Between the torso and the ball-shaped head of a human-shaped serving robot there is an open gap. This part closes it and looks like a neck. Heights are from the torso's upper rim.

- Torso rim: an oval 180 x 152 mm outside, 3 mm thick, widening downward.
- Head bracket: a flat plate whose underside is 53.1 mm up. It is fitted after this part.
- Three posts carry that bracket. They are 15.9 mm across, on a 68 mm circle whose middle is 18 mm ahead of the rim's middle. Leads run up between them.
- The head's lower opening is round, 97 mm across, 16 mm up and centred on the posts.
- It carries no load but must not lift off or rattle loose, and spilled drinks should run off outward.
- It is in full view and painted white. 150 a year.

An oval has to turn into an off-centre round tube, in one visible piece. At 150 a year that suits printing in tough resin, smoothed and painted, better than a mould.

The lower part is a shallow dome that starts flush with the rim's outline and curves up to an oval of 152 x 132 mm, 10 mm high. With a level top, a spill would stand on the flat behind the neck, which would be up to 37 mm deep. So the top rises on from that oval to about 13 mm at the tube. Behind the neck it falls outward by 3 mm in 37, or about 5 degrees, and toward the front it is steeper. That still leaves 3 mm under the head's opening. A lip reaches 8 mm down inside the torso, so the collar cannot slide sideways by more than about 1 mm.

The neck is a tube 94 mm across with a 3 mm wall, centred 18 mm forward. It passes the head's 97 mm opening with about 1.4 mm all round. Its 88 mm bore leaves 2 mm outside the posts.

It needs no screws. The tube ends 51.6 mm up, 1.5 mm under the head bracket. Once the bracket is on, the collar can rise by only that much, and the 8 mm lip stays engaged. Underneath I hollow the dome to save resin.

The part in build123d (millimetres):

```python
"""Collar."""

from build123d import *

UP = (Align.CENTER, Align.CENTER, Align.MIN)
WALL = 3
HEM_Z, WAIST_Z, RING_T, NECK_Z = 80, 658, 4, 1046
TORSO_Z = WAIST_Z + RING_T
SKIRT = ((HEM_Z, 234, 234), (170, 235, 235), (290, 238, 238), (400, 229, 229), (535, 202, 198), (610, 183, 171), (WAIST_Z, 169, 151))
TORSO = ((TORSO_Z, *SKIRT[-1][1:]), (735, 178, 150), (810, 175, 145), (890, 161, 133), (960, 137, 114), (1015, 110, 92), (NECK_Z, 90, 76))
HEAD_Y = -18
COLLAR_H, COLLAR_FALL, NECK_R, NECK_PLAY = 10, 3, 47, 1.5
TIE_L = 160
SHOULDER_Z = 955
SOCKET = 31.75
SHOULDER_TOP = SHOULDER_Z - SOCKET / 2
YOKE_Z = SHOULDER_TOP + TIE_L

a, b = TORSO[-1][1:]
with BuildPart() as collar:
    for k, inset in enumerate((0, 3, 7, 14)):
        with BuildSketch(Plane.XY.offset((0, 0.45, 0.8, 1)[k] * COLLAR_H)):
            Ellipse(a - inset, b - inset * 0.7)
    loft()
    with BuildSketch(Plane.XY.offset(COLLAR_H)):  # the top falls outward from the tube, so that no spill stands on it
        Ellipse(a - 14.2, b - 10)  # 0.2 inside the dome's edge
    with BuildSketch(Plane.XY.offset(COLLAR_H + COLLAR_FALL)):
        with Locations((0, HEAD_Y)):
            Circle(NECK_R - 0.2)  # ends within the tube's wall
    loft()
    with BuildSketch():  # lip in the torso's rim
        Ellipse(a - 4.2, b - 4.1)
    extrude(amount=-8)
    with BuildSketch(Plane.XY.offset(COLLAR_H - WALL - 1)):
        Ellipse(a - 9, b - 8)
    extrude(amount=-20, mode=Mode.SUBTRACT)
    with Locations((0, HEAD_Y, COLLAR_H - 2)):
        Cylinder(NECK_R, YOKE_Z - NECK_PLAY - NECK_Z - COLLAR_H + 2, align=UP)
        Cylinder(NECK_R - WALL, 200, mode=Mode.SUBTRACT)

result = collar.part
```
